Design the moving table of a microscope stage, 200 a year. It holds a specimen insert made for a 190 x 143 mm pocket, levelled from above at six points (x = ±86.5, y = 0 and ±61.5), with up to 10 kg on it. The insert must locate against two walls and lift out without tools. Light from below needs 110 x 110 mm clear.

Datum: the insert's centre, and the upper faces of two 300 mm rails that hang under the table. Their backs are at y = ±72.5, their M3 screws at y = ±76 every 25 mm. Fixed rails, level with them, lie outside to y = ±90.5. The rear one's M3 screws, at y = 87 every 25 mm, are tightened from above with the table on; the table travels 78.5 mm each way. The fixed plate below is at -5.5; its front wall and a guard on the front fixed rail fill y = -83.5 to -93 and rise to +2.3. Beyond the wall a drive lug rests on top of the table at +5.5, with M3 screws at y = -98.3, x = -23, -16 and -9, and 3 mm pins at x = -30 and -2. It pushes 360 N along x, acting at y = -116.

Between the fixed plate and the lug's seat there is room for a 10.5 mm plate with 0.5 mm clearance below. I mill it from 6061-T6, roughed on both sides and rested, with the rail seats cut last.

The insert drops into a 3 mm recess around a 157 x 131 mm window. The underside is hollowed by 3.5 mm, which leaves 4 mm under the ledge for the M4 levelling screws. A diagonal M3 hole in the front left corner takes a ball plunger that presses the insert against the rear and right walls.

A 36 mm wide tongue reaches forward to the lug. Over the front wall it thins to 2.7 mm and clears the wall by 0.5; beyond, it returns to full depth for 7 mm of thread. The neck sees 360 x 29 / (2.7 x 36² / 6) = 18 MPa.

The rail seats leave 5.5 mm of metal, so the M3 screws go into threaded inserts, M5 x 0.5 outside.

CAD program (CadQuery, mm):

```python
"""Top plate. Takes the insert in its recess. Built on its underside, 5 below the upper faces of the rails that hang from it."""

import cadquery as cq

HALF_WIDTH = 155.5  # of the plate
CORNER_R = 2.5  # milled inside corners
TOP_Z, TOP_T = 52, 10.5  # underside, thickness
X_RAIL_Z = 49
INSERT_D = 5
PITCH = {2: 0.4, 2.5: 0.45, 3: 0.5, 4: 0.7, INSERT_D: 0.5}
CORE = {d: round(d - pitch, 2) for d, pitch in PITCH.items()}
DOWEL_TIGHT = 2.98
GUIDE_W = 18
RAIL_H = 8
RAIL_PITCH = 25
RAIL_HOLE_Y = 3.5
RAIL_TAP = 3.9  # depth of an insert's blind thread
X_RAIL_L = 300
X_GUIDE_IN = 72.5
X_GUIDE_OUT = X_GUIDE_IN + GUIDE_W
X_GUIDE_MID = X_GUIDE_IN + GUIDE_W / 2
RELIEF = 0.5  # between a rail and the plate that passes it
X_RAIL_HOLES = [RAIL_PITCH * (k + 0.5) - X_RAIL_L / 2 for k in range(X_RAIL_L // RAIL_PITCH)]
X_SCREW_Y = -116
X_BLOCK_X = -157
NUT_X = 149  # from X_BLOCK_X to the middle of the lug's bracket, at mid-travel
BRACKET_L = 20
LUG_L = 36
LUG_Y = 17.7
LUG_PITCH = 7
LUG_X = (BRACKET_L - LUG_L) / 2  # middle of the lug, from the middle of its bracket
LUG_HOLES, LUG_DOWELS = ([(LUG_X + LUG_PITCH * k, LUG_Y) for k in places] for places in ((-1, 0, 1), (-2, 2)))
SPARE_TAP = 4
TOP_FRONT, TOP_REAR = -82, 92.5
RECESS_L, RECESS_W, RECESS_DEPTH, RECESS_R = 190, 143, 3, 6
WINDOW_L, WINDOW_W, WINDOW_R = 157, 131, 5
HOLLOW_L, HOLLOW_H = 285, 3.5  # the underside is hollowed round the window
TOP_SEAT = X_RAIL_Z + RAIL_H - TOP_Z
LEVEL_HOLES = [(a * 86.5, b * 61.5) for a in (-1, 1) for b in (-1, 0, 1)]  # turned from above, through key holes in the insert
DETENT_WALL = 13
DETENT_BELOW = 2.2
DETENT_NOTCH = 4
DETENT_PLAN = cq.Location((RECESS_R - RECESS_L / 2, RECESS_R - RECESS_W / 2, 0), (0, 0, 1), -135) * cq.Location((RECESS_R + DETENT_WALL, 0, 0))  # X points out of its hole
DETENT_MOUTH, DETENT_TAP = DETENT_PLAN * cq.Location((0, 0, TOP_T - DETENT_BELOW), (0, 1, 0), 90), DETENT_WALL + 2 * PITCH[3]
KEY_HOLES, KEY_HOLE_D = [(-101 + 30 * k, X_GUIDE_OUT - RAIL_HOLE_Y) for k in range(4)], 3.2  # a key reaches the rear fixed rail's screws through these
TOP_SPARE_HOLES = [(-151.5, 88.5), (9, 88.5)]
TOP_PINS = [(-131, 88.5), (124, 88.5)]
TOP_PIN_HOLE = 2.48
TOP_SIDE_HOLE = (-42.5, 5)
TONGUE_X, TONGUE_W, TONGUE_END, TONGUE_BOSS, TONGUE_T, TONGUE_TAP = X_BLOCK_X + NUT_X + LUG_X, LUG_L, -102, -93.5, 2.7, 7
TONGUE_HOLES, TONGUE_DOWELS = ([(X_BLOCK_X + NUT_X + x, X_SCREW_Y + y) for x, y in holes] for holes in (LUG_HOLES, LUG_DOWELS))
TOP_RAIL_HOLES = [(x, s * (X_GUIDE_IN + RAIL_HOLE_Y)) for s in (-1, 1) for x in X_RAIL_HOLES]


def span(x0, x1, y0, y1, height):
    """A block on the underside's plane, by its sides."""
    return cq.Workplane().box(x1 - x0, y1 - y0, height, centered=False).translate((x0, y0, 0))


def drilled(body, face, points, d, depth):
    """Holes from a workplane whose normal points out of their mouths."""
    return body.cut(face.pushPoints(points).circle(d / 2).extrude(-depth))


def core_depth(size, depth):
    """How deep the tap drill goes for a blind thread."""
    return round(depth + 1.6 * PITCH[size], 1)


def tapped(body, face, points, size, depth):
    """Blind threads, with the tap drill's hole below them."""
    body = drilled(body, face, points, size, depth)
    return drilled(body, face, points, CORE[size], core_depth(size, depth))


plate = (
    span(-HALF_WIDTH, HALF_WIDTH, TOP_FRONT, TOP_REAR, TOP_T)
    .union(span(TONGUE_X - TONGUE_W / 2, TONGUE_X + TONGUE_W / 2, TONGUE_END, TOP_FRONT, TOP_T))  # reaches forward to the drive lug
    .edges("|Z")
    .edges(cq.selectors.BoxSelector((TONGUE_X - TONGUE_W / 2 - 1, TOP_FRONT - 1, -1), (TONGUE_X + TONGUE_W / 2 + 1, TOP_FRONT + 1, TOP_T + 1)))
    .fillet(WINDOW_R)
)
window = cq.Workplane().rect(WINDOW_L, WINDOW_W).extrude(TOP_T).edges("|Z").fillet(WINDOW_R)
notch = (  # a face square to the plunger's hole
    cq.Workplane(cq.Plane(DETENT_PLAN))
    .center(1.5 * DETENT_NOTCH, DETENT_NOTCH / 2)
    .rect(3 * DETENT_NOTCH, 3 * DETENT_NOTCH)
    .extrude(TOP_T)
    .edges("|Z")
    .fillet(CORNER_R)
)
recess = (
    cq.Workplane(origin=(0, 0, TOP_T))
    .rect(RECESS_L, RECESS_W)
    .extrude(-RECESS_DEPTH)
    .edges("|Z")
    .fillet(RECESS_R)
)
hollow = cq.Workplane().rect(HOLLOW_L, 2 * X_GUIDE_IN).extrude(HOLLOW_H)
plate = plate.cut(window).cut(notch).cut(recess).cut(hollow)

for height, start in ((TOP_SEAT, X_GUIDE_IN), (TOP_SEAT + RELIEF, X_GUIDE_MID)):  # rail seats, and room over the fixed rails
    plate = plate.cut(span(-HALF_WIDTH, HALF_WIDTH, start, TOP_REAR, height))
    plate = plate.cut(span(-HALF_WIDTH, HALF_WIDTH, TONGUE_BOSS, -start, height))
# the tongue passes over the front wall
plate = plate.cut(span(-HALF_WIDTH, HALF_WIDTH, TONGUE_BOSS, -X_GUIDE_MID - 1, TOP_T - TONGUE_T))

top = cq.Workplane(origin=(0, 0, TOP_T))
seat = cq.Workplane(cq.Plane(origin=(0, 0, TOP_SEAT), xDir=(1, 0, 0), normal=(0, 0, -1)))
detent = cq.Workplane(cq.Plane(DETENT_MOUTH))
side = cq.Workplane("YZ", origin=(HALF_WIDTH, 0, 0))

plate = drilled(plate, top, LEVEL_HOLES, 4, TOP_T)
plate = drilled(plate, top, KEY_HOLES, KEY_HOLE_D, TOP_T)
plate = drilled(plate, top, TOP_SPARE_HOLES, 2.5, TOP_T)
plate = drilled(plate, top, TOP_PINS, TOP_PIN_HOLE, TOP_T)
plate = tapped(plate, top, TONGUE_HOLES, 3, TONGUE_TAP)
plate = drilled(plate, top, TONGUE_DOWELS, DOWEL_TIGHT, TOP_T)
plate = tapped(plate, seat, TOP_RAIL_HOLES, INSERT_D, RAIL_TAP)
plate = tapped(plate, detent, [(0, 0)], 3, DETENT_TAP)
plate = tapped(plate, side, [TOP_SIDE_HOLE], 3, SPARE_TAP)

result = plate
```
